For a trial, the mower gets an infrared detector that looks out to its left. It needs a housing on the outside of the case; one a year.

Datum: the housing's centre on the flat case wall. Two 2.9 × 9.5 mm tapping screws come from inside the case, 14 mm either side of centre, through a 2.5 mm wall. The cable passes a 12 mm hole, 12 mm below centre. The board is 62 × 39 × 1.6 mm, with screw holes 25 mm either side and 13.5 below centre. Its socket, 9.9 × 5.7 mm and 10 mm tall with the plug in, is on the back, right over the cable hole. On the front the parts stand up to 22.8 mm high.

A 2 mm pane, 67.2 × 44.2, closes the front. It has to come off for adjustments, without loose screws. Two foam pads, 17 mm wide and 3 thick, go behind the ends. Stay within 74 mm of the wall, which is where the tyre ends. Above, the lip of the case's cover stands 2 mm out from the wall and ends 24.5 mm above centre. Showers and sun.

The board and pane give a box of 70 × 47 mm with 2.5 mm walls. In depth, the board's back sits 14 mm from the case wall, so the plug ends 4 mm from that wall, in a 12 mm hole through the box's own back. The parts then end 38.4 mm out and the pane sits at 38.8. With a 1.2 mm rim round the pane the whole is 42 mm deep.

The pane lies in a rebate and snaps under two barbs, one above and one below. A notch in the lower edge lets a blade lift it, so there are no screws to lose.

Between the foam pads a 3 mm land bears on the case, so the two mounting screws pull against something solid instead of foam. Their bosses are 9 mm deep for 7 mm of screw. Two 7 mm posts carry the board.

The land goes up to 21.5 mm above centre. If it only backed the screws and stopped at 8 mm, the pads would leave a slot above it 36 mm wide, 15.5 high and 3 deep, open only at the top, where rain off the cover's lip would collect and could seep behind the land to the screw and cable holes. Once the box is screwed on, and before the cover goes on, silicone fills the 2 mm groove left over the land and seals the pads' top edges to the wall. It is wiped flush, since the cover's lip ends only 1 mm above the box.

Posts, barbs and rebate in one piece suit sintered PA12 for a single box. The fine groove round the outside is only a seam line.

CAD program (FreeCAD, mm):

```python
"""Green box."""

import FreeCAD as App
import Part
from FreeCAD import Vector

SIDES = (-1, 1)
PILOT = {2.2: 1.7, 2.9: 2.3, 4.2: 3.3}  # pilot holes of tapping screws
FRAME_OUT = 161
POD, POD_OUT, POD_WALL, WINDOW_T = (160, 196.5, 70, 47), 203, 2.5, 2  # green box: its place along and up the mower (not used here), length, height
POD_SEAM, POD_PAD = 28, (17, 3)  # from the case; width and thickness of the two pads behind it
POD_SCREWS, POD_BOARD_X, WINDOW_IN = [(s * 14, 0) for s in SIDES], 175, 1.2
BOARDS = {
    "side": ((62, 39), [(s * 25, -13.5) for s in SIDES], {"J1": ("XH3", 0, -12, 0)}),
}


def block(x0, x1, y0, y1, z0, z1):
    return Part.makeBox(x1 - x0, y1 - y0, z1 - z0, Vector(x0, y0, z0))


def rounded_block(length, height, radius, z0, z1):
    """A centred block with rounded upright edges."""
    body = block(-length / 2, length / 2, -height / 2, height / 2, z0, z1)
    upright = [e for e in body.Edges if abs(e.tangentAt(e.FirstParameter).z) > 0.9]
    return body.makeFillet(radius, upright)


def rod(d, z0, z1, x, y):
    return Part.makeCylinder(d / 2, z1 - z0, Vector(x, y, z0))


POD_DEPTH = POD_OUT - FRAME_OUT
WINDOW_SEAT = POD_DEPTH - WINDOW_IN - WINDOW_T

length, height = POD[2:]
posts = BOARDS["side"][1]

box = rounded_block(length, height, 2, POD_PAD[1], POD_DEPTH)
box = box.fuse(block(POD_PAD[0] - length / 2, length / 2 - POD_PAD[0], 2 - height / 2, height / 2 - 2, 0, POD_PAD[1])).removeSplitter()  # land between the pads; silicone fills the groove over it

# seam
seam = rounded_block(length + 2, height + 2, 3, POD_SEAM, POD_SEAM + 0.6)
seam = seam.cut(rounded_block(length - 0.8, height - 0.8, 1.6, POD_SEAM - 1, POD_SEAM + 1.6))
box = box.cut(seam)

box = box.cut(rounded_block(length - 2 * POD_WALL, height - 2 * POD_WALL, 1, POD_PAD[1] + POD_WALL, POD_DEPTH + 1))
box = box.cut(rounded_block(length - 2.4, height - 2.4, 1, WINDOW_SEAT, POD_DEPTH + 1))  # rebate for the window

# two barbs hold the window, and a notch lets a blade lift it
rim, catch = height / 2 - 1.2, WINDOW_SEAT + WINDOW_T + 0.15
barbs = []
for side in SIDES:
    points = [(side * (rim + 0.2), catch), (side * (rim - 0.8), catch), (side * rim, POD_DEPTH), (side * (rim + 0.2), POD_DEPTH)]
    profile = Part.makePolygon([Vector(-7, y, z) for y, z in points + points[:1]])
    barbs.append(Part.Face(profile).extrude(Vector(14, 0, 0)))
box = box.multiFuse(barbs).removeSplitter()
box = box.cut(block(14, 20, -height / 2, POD_WALL - height / 2, WINDOW_SEAT - 1, POD_DEPTH))

box = box.multiFuse([rod(7, POD_PAD[1], POD_BOARD_X - FRAME_OUT, x, y) for x, y in posts] + [rod(7, 0, 9, x, y) for x, y in POD_SCREWS]).removeSplitter()
holes = [rod(PILOT[2.9], POD_PAD[1], POD_DEPTH, x, y) for x, y in posts]
holes += [rod(PILOT[2.9], 0, 9, x, y) for x, y in POD_SCREWS]
holes.append(rod(12, 0, 8, *BOARDS["side"][2]["J1"][1:3]))
for hole in holes:
    box = box.cut(hole)

result = box.removeSplitter()
Part.show(result)
```
